This bracket stands on the rear of a toy truck and holds both ends of the soft strip that carries the cab. Take the middle of its underside as datum. It rests on two 13 mm round bosses, 15 mm to the left and right, and an 8.5 mm bolt goes down through each; the bolt heads are 14.2 mm across and 5.5 mm high. The strip's ends lie against two upright faces, 64 mm apart over the outside, with their bolt axes 14.5 mm above the datum. Those bolts come from outside into 13.5 mm square nuts, 5.5 mm high, which must stay still while the bolts are turned. A leaning child puts 150 N straight down midway between the bosses. Indoor use, 100,000 a year.

The load decides the base. Between the bosses' inner edges it spans 17 mm, so 150 x 17 / 4 = 638 N mm bends a section 20 mm wide and 3 mm thick: 21 MPa, under half of ABS's yield.

I mould it in ABS as a U, with the core forming the inside and a slide for each ear's hole. Each ear has a channel 1 mm deep and 13.8 mm wide that stops its nut from turning. The heads of the base bolts sink 1 mm into round seats. That leaves 0.25 mm between the top of a head and the nut above it.

The ears measure 59 mm over their outer faces, and a 2.5 mm boss on each makes up the 64 mm. A ring groove 2 mm deep cores out each boss, because 4.5 mm or more of solid plastic would sink.

The model, in build123d:

```python
"""U bracket, drawn upside down: the origin is the middle of its underside, and the ears point to -z."""

import math
from build123d import *

PITCH = 30
HOLE_D = 9
WIDTH = 20  # the bracket and the ends of the soft strip
WALL = 3  # base and ears
EDGE_R = 0.7
DRAFT = 0.6
RING_D = 17.6
LEG = 14.5  # from a bracket's outer face to the hole in its other leg
BEND_R, SEAT_DEPTH, SEAT_PLAY, RIB_END = 2.5, 1, 0.15, 4
SEAT_WALL, RIB_START = WALL - SEAT_DEPTH, WALL + 1 - LEG
HEAD_D = 14.2
NUT = 13.5
U_HALF, EAR_BOSS_H = 29.5, 2.5
TAN_DRAFT = math.tan(math.radians(DRAFT))


def disc(d, x=0, y=0):
    with BuildSketch(mode=Mode.PRIVATE) as sketch:
        with Locations((x, y)):
            Circle(d / 2)
    return sketch.sketch


def patch(x0, x1, y0, y1, radius=0):
    with BuildSketch(mode=Mode.PRIVATE) as sketch:
        with Locations(((x0 + x1) / 2, (y0 + y1) / 2)):
            if radius:
                RectangleRounded(abs(x1 - x0), abs(y1 - y0), radius)
            else:
                Rectangle(abs(x1 - x0), abs(y1 - y0))
    return sketch.sketch


def polygon(*corners):
    return Face(Wire.make_polygon([(x, y, 0) for x, y in corners]))


def prism(outline, z0, z1, mode=Mode.ADD, draft=0, plane=Plane.XY):
    """The outline, extruded from height z0 to z1 of a plane. With draft it narrows toward z1."""
    way = plane.z_dir * math.copysign(1, z1 - z0)
    faces = [face if face.normal_at().dot(way) > 0 else -face for face in (plane.offset(z0) * outline).faces()]
    return extrude(faces, amount=abs(z1 - z0), dir=way, taper=draft, mode=mode)


def post(d, x, y, z0, z1, mode=Mode.ADD, draft=DRAFT, plane=Plane.XY):
    """A round boss or cored hole, d across at z0, that narrows toward z1."""
    start = Plane(plane.from_local_coords((x, y, z0)), x_dir=plane.x_dir, z_dir=plane.z_dir * math.copysign(1, z1 - z0))
    length = abs(z1 - z0)
    solid = Solid.make_cone(d / 2, d / 2 - length * math.tan(math.radians(draft)), length, start) if draft else Solid.make_cylinder(d / 2, length, start)
    return solid if mode == Mode.PRIVATE else add(solid, mode=mode)


def nut_seat(width):
    """The channel inside a bracket's leg that keeps a nut from turning; x points to the leg's free end."""
    half = NUT / 2 + SEAT_PLAY
    mouth = half + (half + RIB_END) * TAN_DRAFT
    return polygon((-half, -half), (RIB_END, -mouth), (RIB_END, -width), (width, -width), (width, width), (RIB_END, width), (RIB_END, mouth), (-half, half))


def leg_inside(face, depth, start):
    """The plane that lies so deep under a leg's outer face at x = start. A leg that hangs straight down thins from there, for draft."""
    lean = DRAFT if abs(face.z_dir.Z) < 0.01 else 0
    return Plane(face.location * Pos(start, 0, -depth) * Rot(0, -lean, 0) * Pos(-start, 0, 0))


def seat_floor(face):
    return leg_inside(face, SEAT_WALL, -NUT / 4)


def finish_legs(part, faces, width=WIDTH):
    """Rounds off a bracket's legs and the edge of its outer side, and gives each leg a hole and a nut seat. The faces' z points outward."""
    for face in faces:
        prism(disc(width) & patch(0, width, -width, width), 0, -WALL, plane=face)
    planes = [Plane.XY, *faces]
    flats = [f for f in part.faces().filter_by(GeomType.PLANE) if any(f.normal_at().dot(p.z_dir) > 0.999 and abs((f.center() - p.origin).dot(p.z_dir)) < 0.001 for p in planes)]
    bends = [f for f in part.faces().filter_by(GeomType.CYLINDER) if abs(f.radius - BEND_R) < 0.001]
    edges = [edge for f in flats + bends for edge in f.edges()]
    fillet([edge for edge in edges if sum(edge.is_same(other) for other in edges) == 1], EDGE_R)
    for face in faces:
        prism(patch(RIB_START, width, -width, width), 0, -0.5, Mode.SUBTRACT, plane=leg_inside(face, WALL, RIB_START))
        prism(nut_seat(width), 0, -SEAT_DEPTH - 0.2, Mode.SUBTRACT, plane=seat_floor(face))
        post(HOLE_D, 0, 0, 0, -WALL, Mode.SUBTRACT, draft=0, plane=face)


def bent_strip(path, width, plane):
    """A bracket between its end holes: a wall to the right of the path of its outer face, with rounded bends."""
    with BuildSketch(mode=Mode.PRIVATE) as section:
        outer = [Vector(*p) for p in path]
        sides = [(b - a).normalized().cross(Vector(0, 0, 1)) for a, b in zip(outer, outer[1:])]
        mitres = [sides[0], *[(a + b) / (1 + a.dot(b)) for a, b in zip(sides, sides[1:])], sides[-1]]
        inner = [p + m * WALL for p, m in zip(outer, mitres)]
        add(polygon(*[(p.X, p.Y) for p in outer + inner[::-1]]))
        for corners, radius in ((outer, BEND_R), (inner, 0.5)):
            fillet([v for v in section.vertices() if any((Vector(v) - p).length < 0.01 for p in corners[1:-1])], radius)
    prism(section.sketch, -width / 2, width / 2, plane=plane)


def ear_faces(half, drop):
    """The outer faces of two ears that hang from z = 0."""
    return [Plane((0, side * half, -drop), x_dir=(0, 0, -1), z_dir=(0, side, 0)) for side in (-1, 1)]


U_FACES = ear_faces(U_HALF, LEG)
BASE_HOLES = [(0, -PITCH / 2), (0, PITCH / 2)]

with BuildPart() as part:
    bent_strip([(-U_HALF, -LEG), (-U_HALF, 0), (U_HALF, 0), (U_HALF, -LEG)], WIDTH, Plane.YZ)
    finish_legs(part, U_FACES)
    for face in U_FACES:
        post(RING_D, 0, 0, 0, EAR_BOSS_H, plane=face)
        post(HOLE_D, 0, 0, 0, EAR_BOSS_H, Mode.SUBTRACT, draft=0, plane=face)
        prism(disc(RING_D - 3) - disc(HOLE_D + 2.6), EAR_BOSS_H, 0.5, Mode.SUBTRACT, plane=face)  # cored out
    for x, y in BASE_HOLES:
        post(HOLE_D, x, y, 0, -WALL, Mode.SUBTRACT, draft=0)
        post(HEAD_D + 0.6, x, y, -SEAT_WALL, -WALL, Mode.SUBTRACT, draft=0)  # seat of a bolt's head

result = part.part
```
